We need 200 covers a year to close the belt drive at the back of a painting robot's elbow, against overspray and knocks, to IP54. The cover seals on a rubber gasket against a plate 110 mm wide, from 23 to 190 mm above the elbow axis, with 24 mm corner radii. Four M5 screws pass through the 10 mm plate into the housing, at (±38, 172) and (±30, 36), measured across and up from that axis. Behind the cover, a cable bridge stands 24 mm off the plate, 73 mm wide at height 120. Cables tied to it rise to 37 mm, within 17 mm of the centre line, from height 120 to 151. From there up they keep within 12 mm of that line, bend down to their plugs on the plate on a radius of 13.5 mm, and reach no higher than 167. Technicians remove the cover to change the belt.

Most of what lies under the cover is low; only the cables in the middle stand high. So the shell is 32 mm deep, with a raised centre to 43 mm, and the arm's back stays slimmer than with one full-depth box.

It is sand cast in A356 with 4.5 mm walls, which take knocks and need only a pattern. The sides have 1.5° of draft, and the raised part, 52 × 122 mm at its foot, slopes by 8°, so the pattern draws freely. Inside, the room is 38.5 mm high where the cables run and 27.5 beside them. The rim is faced for the gasket.

Four bosses, 16 mm wide and tied to the walls, carry the screws. Their heads sit deep in counterbores, 15 mm above the rim. This keeps the screws at 35 mm length and leaves no heads standing out to be knocked.

CAD program (CadQuery, mm):

```python
"""Rear cover. x runs across, y up from the elbow axis, and z outward from the rim that lies on the gasket."""

import math
import cadquery as cq

A3 = 120
DRAFT = 1.5
SLOPE = math.tan(math.radians(DRAFT))
CLEAR = {3: 3.4, 4: 4.5, 5: 5.5, 6: 6.6, 8: 9, 10: 11, 12: 13.5}
COUNTERBORE = {3: 6, 4: 8, 5: 10, 6: 11, 8: 15, 10: 18, 12: 20}

REAR_SPOTS = [(-38, 172), (38, 172), (-30, 36), (30, 36)]
REAR_W = 110
REAR_LOW = 23
REAR_HIGH = 190
REAR_R = 24
REAR_H, BLISTER_H, BLISTER_W, BLISTER_L, BLISTER_Y, REAR_SEAT = 32, 43, 52, 122, 112, 15


def rear_outline(inset=0):
    return (
        cq.Sketch()
        .rect(REAR_W - 2 * inset, REAR_HIGH - REAR_LOW - 2 * inset)
        .vertices()
        .fillet(REAR_R - inset)
        .reset()
    )


def rear_shell(wall, below):
    shell = (
        cq.Workplane("XY", origin=(0, (REAR_LOW + REAR_HIGH) / 2, -below))
        .placeSketch(rear_outline(wall - SLOPE * below))
        .extrude(REAR_H - wall + below, taper=DRAFT)
        .faces(">Z")
        .edges()
        .fillet(11 - wall)
    )
    blister = (
        cq.Workplane("XY", origin=(0, BLISTER_Y, REAR_H - wall))
        .slot2D(BLISTER_L - 2 * wall, BLISTER_W - 2 * wall, 90)
        .extrude(BLISTER_H - REAR_H, taper=8)
    )
    return shell.union(blister).faces(">Z").edges().fillet(7 - wall)


def rear_cover_room(past=1):
    room = rear_shell(4.5, past)
    width = 16 - 2 * SLOPE * past
    for x, y in REAR_SPOTS:
        lean = (math.copysign(6, x), 6) if y > A3 else (0, -7)
        boss = (
            cq.Workplane("XY", origin=(x + lean[0], y + lean[1], -past))
            .slot2D(2 * math.hypot(*lean) + width, width, math.degrees(math.atan2(lean[1], lean[0])))
            .extrude(REAR_H + past, taper=-DRAFT)
        )
        room = room.cut(boss)
    return room


cover = (
    rear_shell(0, 0)
    .cut(rear_cover_room())
    .copyWorkplane(cq.Workplane("XY", origin=(0, 0, REAR_H)))
    .pushPoints(REAR_SPOTS)
    .cboreHole(CLEAR[5], COUNTERBORE[5], REAR_H - REAR_SEAT)
)

result = cover
```
